At the rear of a servo motor the shaft runs in a 6001 bearing (12 × 28 × 8) that must slide lengthwise as the motor warms, without knocking or creeping in its seat. The bracket around it is aluminium, up to 100 °C, with a counterbore of 32 JS7, 10.2 mm deep, open towards the rotor. We need the lining for that bore, 20,000 a year.

Measured from the bore's mouth, the bearing fills the first 8 mm. Behind it works a wave washer, 27.6 outside, 23 inside, which pushes 40 N on the bearing at a height of 1.4 mm and needs a hard face to push from. A 12 mm shaft passes through the middle. The radial load is 170 N.

A bearing sliding directly in aluminium would gain play with every degree and wear its seat. A steel lining expands with the ring, so the sliding fit hardly changes.

It is turned from free-cutting steel tube in one chucking. The outside is 32.06 mm: tolerances take 0.025 of the 0.06 interference and heating by 80 K another 0.026, so about 0.01 still grips at 100 °C. The bore is 28.035 mm; pressing in closes it by about 0.02, leaving some 0.015 for the ring to slide.

The length is the sum of what it holds: 8 for the bearing, 1.4 for the washer and 0.8 for a lip, 10.2 in all. The lip's opening of 21 mm lies inside the washer's 23, so the washer bears on steel all round, and the shaft has ample room.

A 0.5 mm chamfer outside leads the lip end into the bracket, and a 0.4 mm chamfer at the mouth leads the bearing in.

The model, in FreeCAD:

```python
"""Bearing sleeve. The floating bearing slides in steel, and the wave washer bears on its lip."""

import FreeCAD as App
import Part
from FreeCAD import Vector

LEAD_IN = 0.4  # chamfer at the bore's mouth
REAR_BEARING = (12, 28, 8)
SLEEVE_D = 32
SLEEVE_CHAMFER = 0.5
SLEEVE_LIP_T = 0.8
SLEEVE_LIP_D = 21
SLEEVE_PRESS, SLEEVE_PLAY = 0.06, 0.035  # the play is that of the bearing before the sleeve is pressed in, which takes 0.02 of it
WAVE_H = 1.4  # the wave washer stands 3.4 high when free, and pushes 40 N at this height
SLEEVE_L = REAR_BEARING[2] + WAVE_H + SLEEVE_LIP_T

outer_r = (SLEEVE_D + SLEEVE_PRESS) / 2
bore_r = (REAR_BEARING[1] + SLEEVE_PLAY) / 2


def rim(shape, radius, z):
    """The circular edges of this radius at height z."""
    return [e for e in shape.Edges
            if isinstance(e.Curve, Part.Circle)
            and abs(e.Curve.Radius - radius) < 1e-4
            and abs(e.CenterOfMass.z - z) < 1e-4]


sleeve = Part.makeCylinder(outer_r, SLEEVE_L)
sleeve = sleeve.cut(Part.makeCylinder(SLEEVE_LIP_D / 2, SLEEVE_L + 2, Vector(0, 0, -1)))
sleeve = sleeve.cut(Part.makeCylinder(bore_r, SLEEVE_L - SLEEVE_LIP_T))
sleeve = sleeve.makeChamfer(SLEEVE_CHAMFER, rim(sleeve, outer_r, SLEEVE_L))
sleeve = sleeve.makeChamfer(LEAD_IN, rim(sleeve, bore_r, 0))

result = sleeve
Part.show(result)
```
